- Inboard support of the wheels and of the drive pinion in a trolley's track unit.
- Datum (mm): x from mid-length, y up from the axle line, z 0 at the face toward the wheels.
- Spacer spigots, 23 across and 5.5 long, at x ±56.5, y 0, locate it.
- Fixed 20 mm axles at x ±128, y 0, each adjustable 2 either way by an M5 x 20 set screw through the axle. The screw pushes toward the middle on a 3.8 mm tip; its key comes from the track's end.
- Pinion bearing, 24 x 12 x 6, at x 0, y 11, in line with the gearhead.
- M4 screws: cover at x ±92, y 0; guide clips at x ±28 and ±42, y 39.
- A 19 mm cable sleeve passes at x ±60, y 30.
- Room: a cover skirt 45.5 from the axle line; a chain 1.4 off the face.
- Worst push on a set screw: 2.4 kN. Damp, gritty. 4,000 a year.

The set screw decides the alloy. It leans 4 degrees, so its 3.8 mm tip first bears on an edge; once bedded in, it puts 2.4 kN on 11.3 mm², 212 MPa. That is close to the yield of 6061, but less than half that of 7075. A hard-anodised skin protects it from wear and damp.

The outline is laser-cut from 6.35 mm plate. Each end is a fork: a slot 20.3 mm wide lets the axle slide 2 mm either way, and a slit 5.4 mm wide runs out to the end for the screw and its key. The slit's floor, 13.65 mm from the axle's middle position, is the screw's seat.

The spigot holes and the bearing's seat are then bored in one set-up, because the bearing must line up with the gearhead. A 1 mm lip behind the bearing stops it.

The bar is 48 mm wide at the axles. In the middle it grows to 36 mm below the axle line and 45 mm above. That stiffens it and reaches the clip screws, while still clearing the skirt.

CAD program (CadQuery, mm):

```python
"""Inner bar. z = 0 faces the wheels."""

import cadquery as cq

SIDES = (-1, 1)
BELT_PITCH, BELT_TEETH, WHEEL_TEETH = 12.8, 66, 26
WHEELBASE = (BELT_TEETH - WHEEL_TEETH) * BELT_PITCH / 2
AXLE_X, AXLE_Z = WHEELBASE / 2, 67
SHAFT_X = 56.5
DUCT_X = -60
DUCT_Z = 97
BAR_CORNER = 9
BAR_HOLE = 20.3
INNER_BAR_T = 6.35
INNER_BAR_W = 48
INNER_BAR_NOSE = 22
KEEL, CREST, KEEL_X = 36, 45, (66, 106)
TAKE_UP = 2
JACK_D = 5
JACK_SEAT, JACK_SLIT = BAR_HOLE / 2 + TAKE_UP + 1.5, JACK_D + 0.4
DOWEL_D = 23
DUCT_D = 19
CLIP_SCREW_PITCH = 14
INNER_CLIP_X, INNER_CLIP_Z = 35, 106
MOTOR_Z = 78
LEAD_IN = 0.4
SUPPORT_D = 24
SUPPORT_LIP = (20.5, 1)
SUPPORT_SEAT = SUPPORT_D - 0.02
SHIELD_SCREW_X = 92
DUCT_OPENINGS, DUCT_OPENING = [(i * DUCT_X, DUCT_Z - AXLE_Z) for i in SIDES], DUCT_D + 0.5
INNER_CLIP_SCREW_XS = [i * INNER_CLIP_X + j * CLIP_SCREW_PITCH / 2 for i in SIDES for j in SIDES]
INNER_BAR_TAPS = [(i * SHIELD_SCREW_X, 0) for i in SIDES] + [(x, INNER_CLIP_Z - AXLE_Z) for x in INNER_CLIP_SCREW_XS]

half = INNER_BAR_W / 2
slit_length = JACK_SEAT + INNER_BAR_NOSE + 1
slit_x = AXLE_X - JACK_SEAT + slit_length / 2

# Keel and crest stiffen it against side loads on the wheels; the crest carries the inboard guide clips
keel_and_crest = (
    cq.Workplane("XY")
    .polyline([(-KEEL_X[1], -half), (-KEEL_X[0], -KEEL), (KEEL_X[0], -KEEL), (KEEL_X[1], -half),
               (KEEL_X[1], half), (KEEL_X[0], CREST), (-KEEL_X[0], CREST), (-KEEL_X[1], half)])
    .close()
    .extrude(INNER_BAR_T)
)

result = (
    cq.Workplane("XY")
    .box(2 * (AXLE_X + INNER_BAR_NOSE), INNER_BAR_W, INNER_BAR_T, centered=(True, True, False))
    .edges("|Z").chamfer(BAR_CORNER)
    .union(keel_and_crest)
    # Dowel holes and the stepped motor support seat, with lead-ins at z = 0
    .pushPoints([(i * SHAFT_X, 0) for i in SIDES]).circle(DOWEL_D / 2).cutThruAll()
    .pushPoints([(0, MOTOR_Z - AXLE_Z)]).circle(SUPPORT_SEAT / 2).cutBlind(INNER_BAR_T - SUPPORT_LIP[1])
    .pushPoints([(0, MOTOR_Z - AXLE_Z)]).circle(SUPPORT_LIP[0] / 2).cutThruAll()
    .faces("<Z").edges("%CIRCLE").chamfer(LEAD_IN)
    # The forks; the floor of each slit is the seat of a jack screw
    .pushPoints([(i * AXLE_X, 0) for i in SIDES]).slot2D(2 * TAKE_UP + BAR_HOLE, BAR_HOLE).cutThruAll()
    .pushPoints([(i * slit_x, 0) for i in SIDES]).rect(slit_length, JACK_SLIT).cutThruAll()
    .pushPoints(DUCT_OPENINGS).circle(DUCT_OPENING / 2).cutThruAll()
    .pushPoints(INNER_BAR_TAPS).circle(2).cutThruAll()
)
```
